A hydraulic balancer helps a robot's shoulder and pulls between two pins. It needs an eye at each end, both alike. The datum is the pin's axis. The eye holds a sealed spherical roller bearing, 40 × 80 × 28 mm, with a circlip on one side, and a grease nipple M6. It swings in a gap 52 mm wide that also holds a spacer on each side. Away from the cylinder, stay within 60 mm of the axis. Toward the cylinder there is a flat face at 80 mm, against which a 40 mm piston rod or the cylinder's cap is drawn by an M24 stud that enters by 25 mm. Normal pull is 30 to 43 kN. At the pressure where the bursting disc opens it is 65 kN. 800 a year.

The pull sets the material and the ring. I mill the eye from a block of C45, since at this number a forging die would hardly pay, and there is no weld to fatigue.

It is 40 mm thick, which leaves 6 mm on each side for the spacers and just covers the end of the rod. Round the bearing the outer radius is 52, so 12 mm of steel stands beside the seat. At 65 kN the weaker side, with the nipple's hole, has about 427 mm² and carries half: 76 MPa on average, before the ring's own bending.

The bearing goes in from one side against a shoulder with a 73 mm bore. A groove 83.5 across takes the circlip on that same side. The neck tapers to 48 mm wide at the flat face. Its M24 thread is 27 deep, so the stud never bottoms. Paint is masked off the seat, the threads and the flat face, where it would creep and slacken the stud.

The model, in build123d:

```python
"""Balancer eye."""

import math
from dataclasses import dataclass
from build123d import *

PITCH = {3: 0.5, 4: 0.7, 5: 0.8, 6: 1, 8: 1.25, 10: 1.5, 12: 1.75, 16: 2, 20: 2.5, 24: 3}
TAP_DRILL = {3: 2.5, 4: 3.3, 5: 4.2, 6: 5, 8: 6.8, 10: 8.5, 12: 10.2, 16: 14, 20: 17.5, 24: 21}
POINT = 0.3  # length of a drill's point, in diameters
LEAD_IN = 0.8
LEFT = (0, 1, 0)
AHEAD = (1, 0, 0)


def toward(point, way, across=None):
    """A place at point whose Z looks along way."""
    return Plane(point, across or (LEFT if abs(way[0]) > 1e-6 else AHEAD), way).location


@dataclass(eq=False)
class Drilling:
    """A hole that goes down from its place; tap is its thread, and thread how deep that runs."""
    at: Location
    d: float
    depth: float
    tap: int = 0
    thread: float = 0
    reamed: bool = False
    pitch: float = 0


def tapped(at, d, thread, depth=None):
    return Drilling(at, TAP_DRILL[d], depth or thread + math.ceil(3 * PITCH[d]), d, thread)


@dataclass(eq=False)
class Seat:
    """A machined ring face, or a bore with its floor: the metal over it goes, to this height. Z looks at the tool."""
    name: str
    at: Location
    inner: float
    outer: float
    height: float
    fits: bool = False


def outline(points):
    """A sketch through (x, y) or (x, y, corner radius); a sketch stays as it is."""
    if isinstance(points, Sketch):
        return points
    with BuildSketch() as sketch:
        Polygon(*[p[:2] for p in points], align=None)
        for p in points:
            if len(p) > 2:
                fillet(sketch.vertices().sort_by_distance((*p[:2], 0))[0], p[2])
    return sketch.sketch


def turned(profile, at=Location()):
    """A body of revolution about Z, through (r, z) or (r, z, corner radius)."""
    with BuildPart() as solid:
        revolve(Plane.XZ * outline(profile), Axis.Z)
    return at * solid.part


def ring(inner, outer, z0, z1, at=Location()):
    """Between two diameters and two heights."""
    return turned([(inner / 2, z0), (outer / 2, z0), (outer / 2, z1), (inner / 2, z1)], at)


def drill(holes):
    """Cuts these holes in the part that is being built."""
    tools = []
    for hole in holes:
        mouth = [(hole.tap / 2, 0), (hole.tap / 2, -hole.thread), (hole.d / 2, -hole.thread)] if hole.tap else [(hole.d / 2, 0)]
        tools.append(turned([(0, 0), *mouth, (hole.d / 2, -hole.depth), (0, -hole.depth - POINT * hole.d)], hole.at))
    add(tools, mode=Mode.SUBTRACT)


def machine(seats):
    """Cuts these seats in the part that is being built; one that fits has a lead-in."""
    for seat in seats:
        r, h = seat.outer / 2, seat.height
        mouth = [(r, h - LEAD_IN), (r + LEAD_IN + 0.5, h + 0.5), (seat.inner / 2, h + 0.5)] if seat.fits else [(r, h), (seat.inner / 2, h)]
        add(turned([(seat.inner / 2, 0), (r, 0), *mouth], seat.at), mode=Mode.SUBTRACT)


EYE_T = 40
PIN_D = 40
EYE_R, EYE_NECK, EYE_BEARING = 52, 80, (PIN_D, 80, 28)  # sealed spherical roller bearing 22208-2RS
CIRCLIP_GROOVE = (83.5, 2.7)
STUD_END = 25
EYE_OUTLINE = [(-EYE_R, -EYE_R, EYE_R - 1), (16, -EYE_R, 40), (EYE_NECK, -24), (EYE_NECK, 24), (16, EYE_R, 40), (-EYE_R, EYE_R, EYE_R - 1)]
EYE_SEAT = Seat("bearing seat", Pos(0, 0, -EYE_BEARING[2] / 2), 0, EYE_BEARING[1], (EYE_T + EYE_BEARING[2]) / 2, True)
EYE_SEATS = [EYE_SEAT, Seat("bore", Pos(0, 0, -EYE_T / 2 - 1), 0, 73, 7)]
EYE_NIPPLE = toward((3, EYE_R, 0), LEFT)
EYE_HOLES = [tapped(toward((EYE_NECK, 0, 0), AHEAD), 24, STUD_END + 2, 32), tapped(EYE_NIPPLE, 6, 9, 16)]

with BuildPart() as piece:
    extrude(outline(EYE_OUTLINE), EYE_T / 2, both=True)
    machine(EYE_SEATS)
    add(ring(0, CIRCLIP_GROOVE[0], 0, CIRCLIP_GROOVE[1], Pos(0, 0, EYE_BEARING[2] / 2)), mode=Mode.SUBTRACT)
    drill(EYE_HOLES)

result = piece.part
```
